- Closes the back end of a hand-held air tank. Nothing is mounted on it.
- Mates with a rolled steel shell, 186 mm outside and 2 mm thick. Datum: the shell's end face.
- It may reach 10 mm forward over the shell and 60 mm back from the datum, and be up to 200 mm across.
- It should add at least 0.8 L behind the datum.
- Pressure: 10 bar working, 15 bar at the proof test. That pushes it off the shell with 27 kN and 41 kN.
- The joint must be airtight, and the head must set its own depth on the shell, because there is no gauge for it at assembly.
- EN 286-1 applies: no wall under 2 mm anywhere.
- The air is wet. 4,000 a year.

A flat disc would need nearly 7 mm of steel at this pressure, so the head is dished: a 250 mm crown run into the side by a 37 mm knuckle. The crown's membrane stress is about 1 × 249 / (2 × 2.5) = 50 MPa at 10 bar. The knuckle bends more, and the proof test has to confirm it.

It is drawn from mild steel sheet and trimmed. Drawing thins the sheet, so I start at 2.5 mm to stay above 2 mm.

The rim steps outward to 186.8 mm inside. It slips over the shell with 0.4 mm of play a side, laps it by 6 mm and stops on its end. The step sets the depth, and the rim's edge on the shell gives a corner for the girth weld. The walls open toward the rim, so the head leaves its die. It stands 50.5 mm behind the shell's end and is 191.8 mm across the rim.

The part in CadQuery (millimetres):

```python
"""Rear head."""

from math import asin, atan2, cos, sin, sqrt, tan
import cadquery as cq

TANK_R = 93
HEAD_T = 2.5
KNUCKLE_R, CROWN_R, SKIRT = 37, 250, 12
BELL = 6.5
RAMP = 3.5
BELL_PLAY = 0.4
BELL_R = 4
CROWN_Z = SKIRT - sqrt((CROWN_R - KNUCKLE_R) ** 2 - (TANK_R - KNUCKLE_R) ** 2)
HEAD_DEPTH = CROWN_Z + CROWN_R


def head_form(inset):
    """The solid inside a head's outer face, less inset, from the rim at z = 0 up."""
    bell = TANK_R + HEAD_T + BELL_PLAY
    ramp_angle = atan2(bell - TANK_R, RAMP)
    half_tan = tan(ramp_angle / 2)

    # Corners of the ramp, and the tangent lengths of their fillets
    x1, z1 = bell - inset, BELL - inset * half_tan
    x2, z2 = TANK_R - inset, BELL + RAMP - inset * half_tan
    t1 = (BELL_R - inset) * half_tan
    t2 = (BELL_R + inset) * half_tan

    # Where the knuckle meets the crown
    crown_angle = asin((TANK_R - KNUCKLE_R) / (CROWN_R - KNUCKLE_R))
    knuckle_r = KNUCKLE_R - inset
    knuckle_end = (
        TANK_R - KNUCKLE_R + knuckle_r * sin(crown_angle),
        SKIRT + knuckle_r * cos(crown_angle),
    )

    return (
        cq.Workplane("XZ")
        .moveTo(0, 0)
        .lineTo(x1, 0)
        .lineTo(x1, z1 - t1)
        .tangentArcPoint((x1 - t1 * sin(ramp_angle), z1 + t1 * cos(ramp_angle)), relative=False)
        .lineTo(x2 + t2 * sin(ramp_angle), z2 - t2 * cos(ramp_angle))
        .tangentArcPoint((x2, z2 + t2), relative=False)
        .lineTo(x2, SKIRT)
        .tangentArcPoint(knuckle_end, relative=False)
        .tangentArcPoint((0, HEAD_DEPTH - inset), relative=False)
        .close()
        .revolve(360, (0, 0, 0), (0, 1, 0))
    )


result = head_form(0).cut(head_form(HEAD_T))
```
